We want a two-part case for a drone's slide-in battery, split at mid height. Origin: mid height, centre line, front face; y aft.

Inside: two cells 34 x 60 x 9, stacked, from y 6.5; upright boards 1 thick and 19.2 high at y 4.4 and 67.8; a socket 12 x 5 in the front face; a micro USB socket and lamps (x ±6.4) in the tail. Two latch levers, 12 high, turn on 1.6 mm pins at x ±19.4, y 41.6, reaching 7.1 from mid height. Their hooks and buttons work outward from y 49 to 62; 3 mm springs press them at y 59.1 from x ±18.2.

The bay is 36.8 wide and 22.5 high. From y 35.5, within 7.6 of mid height, it widens to 44.2. The hull ends at y 54.3; behind that the case continues its outline, 48.6 wide with R20 corners, to y 73.8.

It gets dropped, and must resist fire. 100,000 parts a year.

Lithium cells and drops call for a tough, flame-retardant plastic: PC-ABS V0, moulded with 1.0 mm walls.

I make both parts from one mould. Everything is placed so that a shell turned over fits its twin: one post has a peg, its opposite a hole, and the two set the halves to each other before the rims are welded. Ultrasound needs a narrow ridge to melt: between two flat rims the weld round the cells would be weak. So a pointed ridge 0.3 mm high and 0.4 mm wide runs along the middle of the rim, on the peg's side of the centre line only, so that it meets a flat rim on its twin. Melted, it adds less than 0.1 mm to the case's height, and the bay has 0.5 mm to spare.

Each half is 11 mm deep: 1 mm of floor, 9 mm of cell, and 1 mm toward the gap between the cells. The front is 36.6 mm wide, 0.1 mm clear a side, with a tapered nose that finds the bay. Wings 43.6 mm wide and 7.2 mm deep start where the bay widens, and house the latches. The latch pins turn in 1.8 mm holes through the wings' floors.

Short ribs hold the boards' edges, and pockets seat the springs. The openings for socket, USB, lamps and latches are notches in the rim, so they need no slides in the mould.

The model, in CadQuery:

```python
"""Battery shell. The lower half; turned over, the upper one. Here y = 0 lies 7 mm behind the front face."""

import math
import cadquery as cq

THIN = 1.0
DRAFT, PIN_DRAFT, SHUT_OFF = 0.8, 0.75, 2.2
COVE, RIB_COVE = 0.5, 0.3  # inside corners between walls, and those in the wings
WAIST, TAIL_Y, TAIL_R = 24.3, 66.8, 20
PACK_HALF = 18.3
PACK_DEEP = 11
PACK_Y0 = -7
PACK_TAIL = 47.5
WING_HALF, WING_Y, WING_DEEP, WING_LEAD, NOSE_LEAD = 21.8, 29, 7.2, 4, (1.2, 2.4)
LATCH_HALF, LATCH_END = 6, 55.2
LATCH_PIVOT = (19.4, 34.6)
LATCH_PIN = 1.6
HOOK_Y = 45.4
LATCH_SEAT_X = 18.2
LATCH_SPRING_Y = 52.1
LATCH_SPRING = (3, 0.3, 4, 5.7)
PACK_PEG = (18.65, 56.5)
SOCKET = (12, 5)
PACK_BOARD_Y = -1.6
CHARGER_Y = 60.8
USB_WINDOW = (8.4, 3.6)
CHARGE_LAMP_X = 6.4
RIDGE_W, RIDGE_H, RIDGE_SLOPE = 0.4, 0.3, 30  # the weld's ridge; its sides lean so many degrees


def tan(angle):
    return math.tan(math.radians(angle))


def rect(x0, x1, y0, y1):
    return [(x0, y0), (x1, y0), (x1, y1), (x0, y1)]


def symmetric(side):
    """The corners of one side, and those of the other."""
    return [*side, *((-x, *rest) for x, *rest in reversed(side))]


def inset(corners, by):
    """Corners (x, y) or (x, y, radius), counterclockwise, of the outline that lies so far inside the given one."""
    points = [cq.Vector(c[0], c[1]) for c in corners]
    moved = []
    for k, corner in enumerate(corners):
        before = (points[k] - points[k - 1]).normalized()
        after = (points[(k + 1) % len(points)] - points[k]).normalized()
        at = points[k] + cq.Vector(0, 0, 1).cross(before + after) * (by / (1 + before.dot(after)))
        moved.append((at.x, at.y, corner[2] - by) if len(corner) > 2 else (at.x, at.y))
    return moved


def outline(corners):
    face = cq.Face.makeFromWires(cq.Wire.makePolygon([cq.Vector(c[0], c[1]) for c in corners], close=True))
    for x, y, *radius in corners:
        if radius:
            corner = min(face.Vertices(), key=lambda v: (v.Center() - cq.Vector(x, y)).Length)
            face = face.fillet2D(radius[0], [corner])
    return face


def prism(corners, start, end, draft=DRAFT):
    """An outline drawn out from start, narrowing toward end."""
    solid = cq.Solid.extrudeLinear(outline(corners), cq.Vector(0, 0, abs(end - start)), draft)
    if end < start:
        solid = solid.mirror("XY")
    return solid.translate(cq.Vector(0, 0, start))


def rod(at, d, start, end, draft=0):
    """A round of diameter d at start, narrowing toward end."""
    length = abs(end - start)
    base, way = cq.Vector(*at, start), cq.Vector(0, 0, math.copysign(1, end - start))
    if draft:
        return cq.Solid.makeCone(d / 2, d / 2 - length * tan(draft), length, base, way)
    return cq.Solid.makeCylinder(d / 2, length, base, way)


def boss(at, d, tip, root):
    """A round of diameter d at its tip, with draft toward its root."""
    return rod(at, d, tip, root, -PIN_DRAFT)


def rib(corners, tip, root):
    """An outline at its tip, with draft toward its root."""
    return prism(inset(corners, -abs(tip - root) * tan(PIN_DRAFT)), root, tip, PIN_DRAFT)


def block(x0, x1, y0, y1, z0, z1):
    return cq.Solid.makeBox(x1 - x0, y1 - y0, z1 - z0, cq.Vector(x0, y0, z0))


def stands_out(solid, edge):
    """Whether an edge of a solid is sharp and stands out."""
    faces = edge.ancestors(solid, "Face").Faces()
    if len(faces) != 2 or edge.Length() < 1e-3:
        return False
    at = edge.positionAt(0.5)
    first, second = (face.normalAt(at).normalized() for face in faces)
    return first.cross(second).Length > 0.5 and not solid.isInside(at + (first - second) * 1e-3, 1e-6)


def coved(room, where, radius=COVE):
    """A room with those edges rounded whose middles lie where given: the piece that it is cut from gets fillets in its corners."""
    solid = room.Solids()[0]
    return solid.fillet(radius, [e for e in solid.Edges() if where(e.positionAt(0.5)) and stands_out(solid, e)])


def both(*solids):
    """Features of the left side, and their mirror images."""
    return [*solids, *(solid.mirror("YZ") for solid in solids)]


def features(*solids):
    return cq.Workplane().newObject(solids)


def pack_half(wall=0.0):
    """The case's lower half, or with a wall the room in it. Its nose and its wings have lead-ins."""
    across, along = NOSE_LEAD

    def cup(corners, depth):
        return prism(inset(corners, wall), 0, wall - depth)

    tail = cup(inset(symmetric([(WAIST, 0), (WAIST, TAIL_Y, TAIL_R)]), 0.1), PACK_DEEP).intersect(
        cup(rect(-30, 30, PACK_TAIL, 80), PACK_DEEP))
    side = [(PACK_Y0 - along, 5), (PACK_Y0 - along, 2 * across - PACK_DEEP),
            (PACK_Y0 + 3 * along, -2 * across - PACK_DEEP), (90, -2 * across - PACK_DEEP), (90, 5)]
    profile = cq.Workplane("YZ", origin=(-30, 0, 0)).polyline(inset(side, wall)).close().extrude(60)
    middle = cup(symmetric([(PACK_HALF - across, PACK_Y0), (PACK_HALF, PACK_Y0 + along), (PACK_HALF, PACK_TAIL + 5)]),
                 PACK_DEEP).intersect(profile.val())
    wings = symmetric([(2 * PACK_HALF - WING_HALF, WING_Y - WING_LEAD), (WING_HALF, WING_Y + WING_LEAD), (WING_HALF, PACK_TAIL + 4)])
    return tail.fuse(middle, cup(wings, WING_DEEP)).clean()


def pack_room():
    """In the wings the fillets are smaller, and clear the latches."""
    room = coved(pack_half(THIN), lambda at: -WING_DEEP < at.z < -1 and abs(at.x) > PACK_HALF and at.y < PACK_TAIL, RIB_COVE)
    return coved(room, lambda at: at.z < -WING_DEEP or at.z < -1 and (at.y < 0 or abs(at.x) > WING_HALF))


def pack_notches():
    """For the latches, the blade socket, the charging socket and its two lamps."""
    def notch(corners, depth):
        return prism(inset(corners, -(depth + 0.5) * tan(SHUT_OFF)), 0.5, -depth, SHUT_OFF)

    return [*both(notch(rect(WING_HALF - THIN - 0.6, 30, HOOK_Y - 3.7, LATCH_END + 0.3), LATCH_HALF + 0.1),
                  notch(rect(CHARGE_LAMP_X - 0.5, CHARGE_LAMP_X + 0.5, TAIL_Y - 1.8, 70), 0.5)),
            notch(rect(-SOCKET[0] / 2 - 0.1, SOCKET[0] / 2 + 0.1, PACK_Y0 - 5, PACK_Y0 + 1.4), SOCKET[1] / 2 + 0.1),
            notch(rect(-USB_WINDOW[0] / 2, USB_WINDOW[0] / 2, TAIL_Y - 1.8, 70), USB_WINDOW[1] / 2)]


def weld_ridge():
    """It melts under ultrasound. It follows the middle of the rim on the peg's side only, and meets a flat rim on the twin."""
    across, along = NOSE_LEAD
    rim = symmetric([(PACK_HALF - across, PACK_Y0), (PACK_HALF, PACK_Y0 + along), (PACK_HALF, WING_Y), (WING_HALF, WING_Y + WING_LEAD),
                     (WING_HALF, HOOK_Y), (WAIST - 0.1, HOOK_Y), (WAIST - 0.1, TAIL_Y - 0.1, TAIL_R - 0.1)])  # its step lies in the latch's notch
    outer, inner = (THIN - RIDGE_W) / 2, (THIN + RIDGE_W) / 2 - RIDGE_H * tan(RIDGE_SLOPE)
    ring = prism(inset(rim, outer), 0, RIDGE_H, RIDGE_SLOPE).cut(prism(inset(rim, inner), RIDGE_H, 0, RIDGE_SLOPE))
    return ring.intersect(block(0, 30, -10, 70, -1, 1))


floor, root, pocket = THIN - PACK_DEEP, THIN - PACK_DEEP - 0.3, LATCH_SPRING[0] / 2 + 0.1

shell = cq.Workplane(obj=pack_half())
shell = shell.union(features(weld_ridge()))  # the notches then break it
shell = shell.cut(features(pack_room(), *pack_notches()))

# Pockets for the latches' springs, and ribs that hold the two boards' edges
back, y0, y1 = LATCH_SEAT_X - THIN, LATCH_SPRING_Y - pocket, LATCH_SPRING_Y + pocket
shell = shell.union(features(*both(
    rib(rect(back, LATCH_SEAT_X, y0 - THIN, y1), 0, root),
    rib(rect(back, LATCH_SEAT_X + 1.3, y0, y1), -pocket, root),
    *[rib(rect(back, LATCH_SEAT_X + 1.3, *ends), 0, root) for ends in ((y0 - THIN, y0), (y1, PACK_PEG[1]))],
    *[block(8, 11, y, y + THIN, root, floor + 1.5)
      for face in (PACK_BOARD_Y - THIN, CHARGER_Y) for y in (face - THIN - 0.08, face + THIN + 0.08)],
)))

# Two posts stop the latches; a peg on one and its hole in the other set the halves to each other
shell = shell.union(features(
    *both(boss(PACK_PEG, 3, 0, root),
          rib(rect(PACK_PEG[0], WING_HALF - 1.2, PACK_PEG[1] - 0.4, PACK_PEG[1] + 1), 0, root)),
    rod(PACK_PEG, 1, 0, 1.5, 2),
))
shell = shell.cut(features(
    rod((-PACK_PEG[0], PACK_PEG[1]), 1.1, 0, -2),
    *both(rod(LATCH_PIVOT, LATCH_PIN + 0.2, 0, -WING_DEEP - 0.1)),  # with the latches' bearings
))

result = shell
```
